Between a drone's battery and the tray roof above it there is a gap of 2.2 mm, to be filled so that the battery sits without rattling and a film thermistor, 3.6 mm wide and 0.5 mm thick, is pressed on it. Taking the battery's centre as datum, its top measures 62 × 30 mm, strap slots begin 15 mm to each side, and the thermistor runs along the middle from 33.2 mm aft to 8.2 mm aft, its last 5 mm at the aft end stuck to the roof. The roof has four windows, each 20 mm long and 9 mm wide, centred 19 mm fore and aft and 8 mm to each side; 200 a year.

A soft spring of constant thickness is all that is asked, so this is self-adhesive foam sheet, cut flat on the laser without a die.

Sheet 3 mm thick is squeezed by 0.8 mm in the 2.2 mm gap, about a quarter. Over the thermistor it gives another 0.5 mm and presses the film on the battery. Under the roof's windows, nearly half of the pad's area, the foam has no backing and hardly presses, but the 7 mm bar between them runs over the 3.6 mm film.

At 50 mm long, the pad ends 25 mm aft of the centre. The thermistor's stuck root starts at 28.2 mm, so the film has room to step down from the roof, and nearly 17 mm of it lie under the foam. A width of 24 mm keeps the edges 3 mm from the strap's slots. The corners are rounded to 3 mm.

CAD program (CadQuery, mm):

```python
"""Battery pad."""

import cadquery as cq

FOAM = (50, 24, 3)
FOAM_R = 3

result = (
    cq.Workplane("XY")
    .box(*FOAM, centered=(True, True, False))
    .edges("|Z")
    .fillet(FOAM_R)
)
```
